This is one quarter of a data buoy's watertight deck, a cone that falls 6 degrees from a hatch coaming (inner radius 252 mm) to the hull's side (outer radius 1,410 mm). Measured from the quarter's centreline and the buoy's axis, it must take a manhole flange 540 mm across, square to the deck, at +13 degrees and radius 1,030; an upright sensor pipe 250 mm across at -32 degrees and radius 990; and a socket boss 28 mm across at -24 degrees and radius 860. Everything is welded in watertight, in salt spray, by a yard that needs 40 of these a year and has to fit them to hand-welded hulls.

The plate has to roll to a true cone and then fit parts that are never quite in place. It is 4 mm S235, laser cut flat with all its openings and rolled pass by pass.

It runs out to radius 1,414, so it laps over the side by 4 mm and takes up errors in the hull's diameter. One radial edge is set back 1.5 mm as a root gap for the butt weld, except at two 25 mm nibs that set the gap and can be dressed back. The flange and pipe openings have the same gap and nibs. The pipe's opening is cut square to the plate and widened slightly along the slope, so the upright pipe keeps its full gap.

The manhole leaves only about 114 mm of plate to the rim. A 1.5 mm slit through that strip lets the plate roll true and close round the flange; it is welded shut afterwards. The sensor pipe's opening stays 96 mm clear of the nearest seam.

CAD program (build123d, mm):

```python
"""Well deck plate. The quarter of the deck that holds a sensor well, its socket and a manhole."""

import math
from build123d import *

def sin(angle):
    return math.sin(math.radians(angle))


def cos(angle):
    return math.cos(math.radians(angle))


def tan(angle):
    return math.tan(math.radians(angle))


def polar(r, azimuth):
    return r * cos(azimuth), r * sin(azimuth)


touch = 0.1  # where one piece is clamped on another and fillet-welded
root_gap, nib_w, nib_angles = 1.5, 25, (90, 180)  # in the plating's butts and round what passes it; two nibs set the gap, and are dressed back where the fit comes up tight
slit_turn = 4  # a large opening is slit to the plate's rim, so that the plate rolls true and closes round its pipe or flange; the slit is welded shut
hull_r = 1410
skin = 4
deck_slope = 6
deck_overhang, deck_azimuths = 4, (13, 103, 193, 283)  # the deck laps over the side, and no seam crosses an opening
gland_boss_d = 28
manhole_r, manhole_azimuths = 1030, (26, 116, 206, 296)
cover_d = 540
pot_r = 990
pot_azimuths = (71, 251)
pot_d = 250
deck_socket_r = 860
deck_socket_turn = 8
coaming_r = 258
coaming_t = 6
CUT = Mode.SUBTRACT


def deck_z(r):
    """The deck's upper face."""
    return (hull_r - r) * tan(deck_slope)


deck_line = [(r, deck_z(r) - skin / 2 / cos(deck_slope)) for r in (coaming_r - coaming_t, hull_r + deck_overhang)]
quarter, half = [arc - math.degrees(touch / hull_r) for arc in (90, 180)]


def turn(azimuth):
    return Rot(0, 0, azimuth)


def on_deck(azimuth, r):
    """Square to the deck, with x down its slope."""
    return turn(azimuth) * Pos(r, 0, deck_z(r)) * Rot(0, deck_slope, 0)


def outline(*points, plane=Plane.XZ):
    with BuildSketch(plane, mode=Mode.PRIVATE) as section:
        Polygon(*points, align=None)
    return section.sketch


def holes(d, places, depth=60):
    """Holes that reach that depth to both sides of their places."""
    with Locations(*places):
        Cylinder(d / 2, 2 * depth, mode=CUT)


def along_plate(line, azimuth):
    """Lies on a plate's mid-surface at its outer edge, with x toward its inner one."""
    inner, outer = [Vector(*polar(r, azimuth), z) for r, z in line]
    return Plane(outer, inner - outer, (outer - inner).cross(Vector(*polar(1, azimuth + 90))))


def butt_edge(line, azimuth):
    """Sets the plate's edge at that azimuth back by the root gap, but for two nibs."""
    length = math.dist(*line)
    with BuildSketch(along_plate(line, azimuth), mode=Mode.PRIVATE) as gap:
        with Locations((length / 2, 0)):
            Rectangle(length + 20, 2 * root_gap)
            with GridLocations(length / 2, 0, 2, 1):
                Rectangle(nib_w, 4 * root_gap, mode=CUT)
    extrude(gap.sketch, amount=skin, both=True, mode=CUT)


def slit(line, azimuth, at_r):
    """From the opening at that place to the plate's outer edge."""
    (r0, _), (r1, _) = line
    with Locations(along_plate(line, azimuth + slit_turn)):
        Box(2 * math.dist(*line) * (r1 - at_r) / (r1 - r0), root_gap, 2 * skin, mode=CUT)


def cone_plate(line, arc):
    """A sector of the hull's skin, centred on +x."""
    a, b = Vector(*line[0]), Vector(*line[1])
    out = Vector(a.Y - b.Y, b.X - a.X).normalized() * (skin / 2)
    corners = [tuple(p)[:2] for p in (a - out, b - out, b + out, a + out)]
    revolve(turn(-arc / 2) * outline(*corners), Axis.Z, arc)
    butt_edge(line, arc / 2)


def nibs(d):
    """The two nibs of an opening, drawn as rays from its middle."""
    with BuildSketch(mode=Mode.PRIVATE) as rays:
        with Locations(*[turn(a) for a in nib_angles]):
            Rectangle(d, min(nib_w, d / 2), align=(Align.MIN, Align.CENTER))
    return rays.sketch


def round_opening(place, d):
    """The opening for a pipe or flange that stands square to the plate, with the root gap all round it."""
    with BuildSketch(mode=Mode.PRIVATE) as opening:
        Circle(d / 2 + root_gap)
        add(nibs(d), mode=CUT)
        Circle(d / 2 + touch)
    extrude(place * opening.sketch, amount=20, both=True, mode=CUT)


def pipe_opening(line, azimuth, at_r=pot_r, d=pot_d):
    """The opening for an upright pipe, with the root gap all round it, cut square to the cone whose mid-surface runs along that line."""
    (r0, z0), (r1, z1) = line
    rise = (z1 - z0) / (r1 - r0)

    def on_cone(p):
        r = math.hypot(p.X, p.Y)
        return Vector(p.X, p.Y, z0 + (r - r0) * rise), Vector(-rise * p.X / r, -rise * p.Y / r, 1).normalized()

    def rims(gap):
        rim = []
        for out in (Vector(*polar(1, azimuth + a)) for a in range(0, 360, 10)):
            tilt = abs(on_cone(centre + out * d / 2)[1].dot(out))
            rim.append(on_cone(centre + out * (d / 2 + gap + tilt * skin / 2)))
        ends = [[p + normal * ((height - (p - centre).dot(square)) / normal.dot(square)) for p, normal in rim] for height in (-15, 15)]
        return [Face(Wire([Edge.make_spline(points, periodic=True)])) for points in ends]

    centre, square = on_cone(Vector(*polar(at_r, azimuth)))
    with BuildPart(mode=Mode.PRIVATE) as opening:
        loft(rims(root_gap), ruled=True)
        extrude(Plane(centre, Vector(*polar(1, azimuth), rise), square) * nibs(d), amount=20, both=True, mode=CUT)
    loft(rims(touch), ruled=True, mode=CUT)
    add(opening.part, mode=CUT)


middle = deck_azimuths[1]
with BuildPart() as deck:
    cone_plate(deck_line, quarter)
    round_opening(on_deck(manhole_azimuths[1] - middle, manhole_r), cover_d)
    slit(deck_line, manhole_azimuths[1] - middle, manhole_r)
    pipe_opening(deck_line, pot_azimuths[0] - middle)
    holes(gland_boss_d + 4 * touch, [on_deck(pot_azimuths[0] + deck_socket_turn - middle, deck_socket_r)], 10)

result = deck.part
```
